The hollow plunger of a dispenser pump links head, spring and piston, and carries the liquid up. Datum: its rest stop, the lower end of a guide sleeve; up is positive. Stroke: 15 mm down.

- Sleeve: 11.8 mm bore, tapering upward by 0.6 degrees a side; its lower edge is a 45 degree seat, 12.4 mm across, to be shut airtight at rest.
- Chamber: 13 mm at -1.8, narrowing downward to 12.7 at -18.
- Piston: soft ring, 8.9 mm bore, gripping from -3 to -6, with a 10.2 mm recess below.
- Spring: 6.2 mm outside, top at +24.2, 9 to 20.5 N.
- Head: spigot 8.2 mm across, end at +32; ribs leave 10.9 mm around the stem, and close over it at +43.
- Outlet valve: 5 mm ball, centre at +28.6 when shut.

Hands press 50 N, or push 25 N down, 34 mm off the axis. Alcohol; 50,000 a year.

Two core pins can form the whole inside if every bore opens toward its own end. They meet at the valve's 3.2 mm throat. The piece is injection moulded in PP.

Above the throat, a cone of 40 degrees a side seats the ball. Then comes an 8.0 mm socket, 0.2 mm tight on the head's spigot. Below the throat, a 6.8 mm bore takes the spring and keeps it from buckling.

The shaft is 11.6 mm at the bottom and tapers with the sleeve, with 0.2 mm of play. A 12.5 mm shoulder, 3 mm thick, steadies it in the chamber. The shoulder's upper edge is a 45 degree cone that shuts on the sleeve at rest.

Below it, a 9.4 mm foot stretches the piston's bore by 0.5 mm, and a barb of 10.2 mm keeps the piston on.

The side push gives 25 x 34 = 0.85 Nm. At the socket's foot, 10.9 mm outside and 8 inside, that is 9 MPa, under a third of PP's yield.

The part in OpenSCAD (millimetres):

```openscad
// Stem.

$fn = 96;

CORE_ANGLE = 0.6;
CORE_DRAFT = tan(CORE_ANGLE);
// press fits: their interference, and the length that has no draft
GRIP = 0.2;
LAND = 2.5;
PLAY = 0.2;  // running fits
NECK_TOP = 210;
BALL_D = 5;
BALL_LIFT = 1.5;
THROAT_D = 3.2;
SEAT_ANGLE = 40;
BALL_RISE = BALL_D / 2 / sin(SEAT_ANGLE) - THROAT_D / 2 / tan(SEAT_ANGLE);  // centre above the throat
SPRING_FITTED = 50;
GASKET_SQUEEZED = 1.4;
HOUSING_TOP = 8.2;
BORE_FLOOR = -32;
CAGE_T = 2;
STEP_TOP = 8;
SLEEVE_DROP = 9;
GROOVE_DEPTH = 3.4;
VENT_SEAT = 0.3;
STROKE = 15;
STEM_D = 11.6;
STEM_LENGTH = 42.5;
SHOULDER_D = 12.5;
SHOULDER_T = 3;
STEM_FOOT_D = 9.4;
STEM_FOOT_H = 3;
SPRING_BORE = 6.8;
BALL_ROOM_D = 7;
BARB_H = 0.4;
BARB_LENGTH = 1.5;
SPIGOT_D = 8.2;
WIRE_D = 4;
BOTTLE_AT = WIRE_D;  // the bottle stands on the wire of its holder
HOUSING_AT = BOTTLE_AT + NECK_TOP + GASKET_SQUEEZED;
RETAINER_AT = HOUSING_AT + HOUSING_TOP - GROOVE_DEPTH;
STEM_AT = RETAINER_AT - SLEEVE_DROP;
HEAD_AT = RETAINER_AT + STEP_TOP + STROKE;
SPRING_AT = HOUSING_AT + BORE_FLOOR + CAGE_T;
OUTLET_BALL_AT = HEAD_AT - BALL_LIFT - sqrt(pow(BALL_D, 2) - pow(THROAT_D, 2)) / 2;

// Height above the throat at which a valve's cone is d across.
function seat_height(d) = (d - THROAT_D) / 2 / tan(SEAT_ANGLE);

spring_seat = SPRING_AT + SPRING_FITTED - STEM_AT;
throat = OUTLET_BALL_AT - BALL_RISE - STEM_AT;
ledge = HEAD_AT - STEM_AT;
socket_r = (SPIGOT_D - GRIP) / 2;
foot_r = STEM_FOOT_D / 2;
barb = -SHOULDER_T - STEM_FOOT_H;
end = barb - BARB_LENGTH;
cone_top = VENT_SEAT + PLAY / 2;
top_r = socket_r + (STEM_LENGTH - ledge - LAND) * CORE_DRAFT;
spring_r = SPRING_BORE / 2 + (spring_seat - end) * CORE_DRAFT;

module stem() {
    rotate_extrude()
        polygon([
            // outside, upward: barb, the piston's seat, the shoulder that runs in the bore, the cone that shuts the vent, shaft
            [foot_r - 0.2, end],
            [foot_r + BARB_H, barb - 0.3],
            [foot_r + BARB_H, barb],
            [foot_r, barb],
            [foot_r, -SHOULDER_T],
            [SHOULDER_D / 2, -SHOULDER_T],
            [SHOULDER_D / 2, cone_top - (SHOULDER_D - STEM_D) / 2],
            [STEM_D / 2, cone_top],
            [STEM_D / 2 - STEM_LENGTH * CORE_DRAFT, STEM_LENGTH],
            // inside, downward: the head's socket, outlet seat, the spring's bore
            [top_r + 0.3, STEM_LENGTH],
            [top_r, STEM_LENGTH - 0.8],
            [socket_r, ledge + LAND],
            [socket_r, ledge],
            [BALL_ROOM_D / 2 + 0.05, ledge],
            [BALL_ROOM_D / 2, throat + seat_height(BALL_ROOM_D)],
            [THROAT_D / 2, throat],
            [THROAT_D / 2, spring_seat],
            [SPRING_BORE / 2, spring_seat],
            [spring_r, end + 0.8],
            [spring_r + 0.3, end],
        ]);
}

stem();
```
